- Divides the floor of a cabinet: tank, pump and filter in front, mains transformer and high-voltage supply behind. A leak in front must not reach the back.
- Datum: floor top at the cabinet's centre; x runs to the back.
- A shelf's underside lies at z = 352.3 mm, with M4 clearance holes at x = -88, y = ±240.
- The floor has M4 nuts at x = -62, y = -240, 10 and 240.
- Near the floor there is room only from x = -82 (tank) to x = -48 (supply). Side panels stand at y = ±298.
- A hose socket mounts on the front at y = -190, z = 160.3: a 36 mm boss passes through, with four M4 threads at ±26 mm.
- Low-voltage leads cross at y = 12, z = 237, in a grommet for a 16 mm hole.
- The hose may pull with 100 N.
- It is slid in from the side. Quantity: 60 yearly.

Water should meet a plain face with no screws at its foot. So the foot turns to the dry side, 22 mm deep, and is bedded in silicone on the floor. The head turns the other way, under the shelf, and presents its nuts at x = -88.

With its face at x = -75, the wall and its foot end at x = -53. That keeps 7 mm to the tank and 5 mm to the supply.

The sheet is 1.52 mm DX51D, laser-cut and bent twice. The zinc protects it in the wet bay without paint. Fixed at floor and shelf, it also carries the hose socket, though the sheet gives a few millimetres under the 100 N pull.

The wall is 580 mm wide, so 8 mm remains at each side for sliding it in. Left open, those gaps would pass a strong sideways spray, and a leak that spreads on the floor would run round the wall's ends to the high-voltage supply. So each upright edge carries a push-on rubber seal over its full height, with a bulb that stands 12 mm proud, and the side panel squeezes it by 4 mm. The seals are pushed on once the wall is screwed to the floor. The folds of foot and head stand in the way of their grip, so its dry leg is cut away over the lowest 4 mm, and its wet leg over the topmost 4 mm. The lower end, with the bulb's hollow, is bedded in silicone on the floor. From y = ±292.8 the floor's edge rounds down, which leaves a groove 5.7 mm deep along the side panel, under the seal. Silicone fills the groove there too, laid just before the panel is hung, so that the panel closes on it. Taking the panel off breaks that joint, so the groove is cleaned and filled afresh each time before the panel goes back.

The openings are few and high: 37 mm for the socket's boss, with four 4.5 mm screw holes, and 16 mm for the grommet, 237 mm above the floor.

The model, in FreeCAD:

```python
"""Splash wall. Its foot turns to the dry side, and is bedded in silicone; its head turns to the wet side. z = 0 is the ground, 102.66 below the floor's top."""

import math
import FreeCAD as App
import Part
from FreeCAD import Vector

SKIN_T = 1.52
BEND_R = 2
FLOOR_Z = 100
FLOOR_T = 2.66
SHELF_Z = 455
SPLASH_X = -75
SPLASH_HALF = 290  # a push-on rubber seal on each upright edge closes the 8 that remain to the side panel
SPLASH_FLANGE = 22
SPLASH_SCREWS = (-240, 10, 240)
SPLASH_HOLE = 16
SPLASH_HOLE_AT = (12, 340)
HOSE_SOCKET = dict(at=(-190, 263), screws=(26, 26), boss=36)
FLOOR_TOP_Z = FLOOR_Z + FLOOR_T
F = FLOOR_TOP_Z


def corners(x, y):
    return [(-x, -y), (x, -y), (x, y), (-x, y)]


def rod(d, x, y, z0, z1):
    """A round rod along z."""
    return Part.makeCylinder(d / 2, abs(z1 - z0), Vector(x, y, min(z0, z1)))


def folded(x, z0, z1, flange, t, r):
    """The section of the folded sheet, in the XZ plane: the foot turns to +x at z0, the head to -x at z1."""
    head = Vector(x - r, 0, z1 - t - r)
    foot = Vector(x + t + r, 0, z0 + t + r)

    def line(a, b):
        return Part.LineSegment(a, b).toShape()

    def bend(centre, radius):
        """A quarter circle between the x and z directions, both negative for a negative radius."""
        s = radius * math.sqrt(0.5)
        return Part.Arc(
            centre + Vector(radius, 0, 0),
            centre + Vector(s, 0, s),
            centre + Vector(0, 0, radius),
        ).toShape()

    head_low = Vector(x - flange, 0, z1 - t)
    head_top = Vector(x - flange, 0, z1)
    foot_low = Vector(x + flange, 0, z0)
    foot_top = Vector(x + flange, 0, z0 + t)
    edges = [
        line(head_low, head + Vector(0, 0, r)),
        bend(head, r),
        line(head + Vector(r, 0, 0), foot - Vector(r + t, 0, 0)),
        bend(foot, -(r + t)),
        line(foot - Vector(0, 0, r + t), foot_low),
        line(foot_low, foot_top),
        line(foot_top, foot - Vector(0, 0, r)),
        bend(foot, -r),
        line(foot - Vector(r, 0, 0), head + Vector(r + t, 0, 0)),
        bend(head, r + t),
        line(head + Vector(0, 0, r + t), head_top),
        line(head_top, head_low),
    ]
    return Part.Face(Part.Wire(edges))


def splash_screws():
    return [(SPLASH_X + SPLASH_FLANGE - 9, y) for y in SPLASH_SCREWS]


def splash_top_screws():
    return [(SPLASH_X - SPLASH_FLANGE + 9, y) for y in SPLASH_SCREWS[::2]]


x, (y, z) = SPLASH_X, HOSE_SOCKET["at"]
section = folded(x, F, SHELF_Z, SPLASH_FLANGE, SKIN_T, BEND_R)
section.translate(Vector(0, -SPLASH_HALF, 0))
wall = section.extrude(Vector(0, 2 * SPLASH_HALF, 0))

holes = [rod(4.5, *p, F, F + SKIN_T) for p in splash_screws()]
holes += [rod(5.4, *p, SHELF_Z - SKIN_T, SHELF_Z) for p in splash_top_screws()]

wall_holes = [(SPLASH_HOLE / 2, *SPLASH_HOLE_AT), (HOSE_SOCKET["boss"] / 2 + 0.5, y, z)]
wall_holes += [(2.25, y + dy, z + dz) for dy, dz in corners(*HOSE_SOCKET["screws"])]
for radius, hole_y, hole_z in wall_holes:
    holes.append(Part.makeCylinder(radius, SKIN_T, Vector(x, hole_y, hole_z), Vector(1, 0, 0)))

result = wall.cut(Part.makeCompound(holes))
Part.show(result)
```
